High voltage reaches a printing needle through a spring contact that touches its metal hub. This piece holds the contact. Origin: needle axis, at the underside of the block that holds the syringe.
- The block has M3 threads at x = 26, y = ±6 mm.
- Syringe barrel: 13.5 mm in diameter down to z = -39; then a 10.4 mm collar to z = -47 and the 6.5 mm hub to z = -56.
- The contact is an M3 screw, 20 mm long, with a sprung tip. It lies along x at z = -51.5, pressed in by 0.3 mm with 2 N, and two nuts hold its wire at the outer end.
- It must stay in place when syringe or needle is changed.
- Up to 5 kV. At the lowest setting a 120 °C table lies at z = -64, with clips 3 mm high.
- Room to x = 40 mm. 40 a year.

The piece must insulate and keep its shape just above a hot table. Acetal would soften there, so I use PPSU, which stays stiff well past 120 °C. It is milled from plate, with its holes drilled in a jig.

It is an L, 22 mm wide. A 6 mm flange takes the two M3 screws, and an 8 mm leg hangs down beside the syringe. The leg starts at x = 10 mm, which leaves 3.2 mm to the barrel, so syringes and needles come and go without touching it. It ends at z = -56, 5 mm above the table's clips.

The contact screws into a hole across the leg at z = -51.5, and its nuts bear on the outer face. Its 2 N bends the leg by about 0.04 mm, small beside the 0.3 mm of spring travel. A 4.5 mm radius eases the inner corner, where the bending is greatest.

The model, in CadQuery:

```python
"""Nozzle seat. Here the needle's axis is at x = 0, y = -135, and the underside of the syringe's block at z = -117."""

import cadquery as cq


def pm(size, middle=0):
    """Two places, size to each side of the middle."""
    return middle - size, middle + size


CLEAR = {3: 3.4, 4: 4.5, 5: 5.5, 6: 6.6, 8: 9}
NEEDLE_Y = -135
HUB_DROP = (2, 17)
CONTACT_DROP = 12.5
CONTACT_NUTS = 18
PUMP_BASE = (-117, -85)
SYRINGE_Z = (-156, -89)
SEAT_X, SEAT_WIDTH, SEAT_FLANGE, SEAT_SCREWS = (10, 32), 22, 6, (26, pm(6, NEEDLE_Y))


def seat_outline():
    """In x and z."""
    top, low, (near, far) = PUMP_BASE[0], SYRINGE_Z[0] - HUB_DROP[1], SEAT_X
    return [
        (near, top),
        (far, top),
        (far, top - SEAT_FLANGE),
        (CONTACT_NUTS, top - SEAT_FLANGE),
        (CONTACT_NUTS, low),
        (near, low),
    ]


def make_nozzle_seat():
    """An insulating arm that holds the spring contact beside the needle's hub; it stays on when syringe or needle are changed."""
    top = PUMP_BASE[0]
    screw_x, screw_ys = SEAT_SCREWS
    return (
        cq.Workplane("XZ", origin=(0, NEEDLE_Y, 0))
        .polyline(seat_outline())
        .close()
        .extrude(SEAT_WIDTH / 2, both=True)
        .edges("|Y")
        .edges(cq.selectors.NearestToPointSelector((CONTACT_NUTS, NEEDLE_Y, top - SEAT_FLANGE)))
        .fillet(4.5)
        .copyWorkplane(cq.Workplane("XY", origin=(0, 0, top)))
        .pushPoints([(screw_x, y) for y in screw_ys])
        .hole(CLEAR[3], SEAT_FLANGE)
        .copyWorkplane(cq.Workplane("YZ", origin=(0, NEEDLE_Y, SYRINGE_Z[0] - CONTACT_DROP)))
        .circle(3 / 2)
        .cutBlind(CONTACT_NUTS)
    )


result = make_nozzle_seat()
```
